Between a vehicle's drive axle and its 200 mm wheel sits a hub. The wheel is changed when its tyre wears; the hub comes off only for bearing service.

Lengths count outward along the axle from the supporting arm's inner face.

- Axle: 25 mm seat from a shoulder at 67.5 to its tip at 93.5, with an M8 thread in the end. An 8 mm key, 20 long, is centred at 80.5 and stands 3 proud.
- Wheel: 108 mm bore from 85.5 to 97.5, seating face at 85.5, twelve M6 screws on a 132 circle. Inside 85.5 its rim leaves a bore of 150.
- Fixed screw heads on the arm reach out to 63.
- Load: up to 2,700 N radially at 77.5, and 100 N m if the wheel jams.
- Two per vehicle, 40 vehicles a year.

The wheel has to run concentric with the axle, so bore, pilot and seat are turned in one set-up from a C45 slug. Steel also suits a keyway that takes 100 N m: with 12 mm of straight key and 3 mm of height, the flank sees 220 MPa in a jam.

The disc is 146 across, 2 mm clear of the rim all round, and 12 thick, which gives the M6 wheel screws full thread. A 45 mm boss reaches back to the axle's shoulder at 67.5 and keeps the disc 10.5 mm away from the arm's screw heads. The pilot stops at 96.5, 1 mm short of the wheel's face.

A 44 mm recess takes the clamping washer. Its floor at 94 lies 0.5 beyond the axle's tip, so the end screw really clamps the hub. Two M6 threads on a 54 circle take a puller. The keyway is broached right through.

The model, in FreeCAD:

```python
"""Wheel hub."""

import math
import FreeCAD as App
import Part
from FreeCAD import Vector

LEAD = 0.5  # lead-in chamfer
KEY_PLAY = 0.3
BEARING = (25, 52, 15)  # 6205
BEARING_AT = (8, 31)
SHOULDER_D = 45
COLLAR = (BEARING_AT[1] + BEARING[2], 67.5, 32)  # from, to, diameter
AXLE_STUB = 18
PULLEY_BORE = 15
KEYS = {"hub": (8, 7, 20, 80.5, 4, BEARING[0]), "reducer": (6, 6, 22, -13, 3.5, AXLE_STUB), "pulley": (5, 5, 25, 26, 3, PULLEY_BORE)}
HUB_D, HUB_PILOT, HUB_AT, HUB_RECESS, HUB_PULLERS = 146, 108, (73.5, 85.5, 96.5), (44, 2.5), 54
WHEEL_CIRCLE = 132
WHEEL_SCREWS = 12


def sin(degrees):
    return math.sin(math.radians(degrees))


def cos(degrees):
    return math.cos(math.radians(degrees))


def circle_of(diameter, count, start=0):
    return [(diameter / 2 * cos(start + 360 * k / count), diameter / 2 * sin(start + 360 * k / count)) for k in range(count)]


def spun(profile):
    """A profile of (diameter, z), revolved about z."""
    points = [Vector(d / 2, 0, z) for d, z in profile]
    face = Part.Face(Part.makePolygon(points + points[:1]))
    return face.revolve(Vector(0, 0, 0), Vector(0, 0, 1), 360)


def holes(diameter, start, end, points):
    return [Part.makeCylinder(diameter / 2, end - start, Vector(x, y, start)) for x, y in points]


def keyway(name, start, end):
    width, height, _, _, depth, shaft = KEYS[name]
    reach = shaft / 2 - depth + height + KEY_PLAY
    return Part.makeBox(width, reach, end - start, Vector(-width / 2, -reach, start))


back, seat, face = HUB_AT
d, pilot, floor = BEARING[0], HUB_PILOT - 0.06, face - HUB_RECESS[1]
part = spun([(d, COLLAR[1] + LEAD), (d + 1, COLLAR[1]), (SHOULDER_D, COLLAR[1]), (SHOULDER_D, back), (HUB_D - 1, back), (HUB_D, back + LEAD), (HUB_D, seat), (pilot, seat),
             (pilot, face - 1), (pilot - 2, face), (HUB_RECESS[0], face), (HUB_RECESS[0], floor), (d, floor)])
part = part.cut(keyway("hub", COLLAR[1], face))
part = part.cut(holes(6, back, seat, circle_of(WHEEL_CIRCLE, WHEEL_SCREWS, 15)))
part = part.cut(holes(6, back, face, circle_of(HUB_PULLERS, 2)))

result = part
Part.show(result)
```
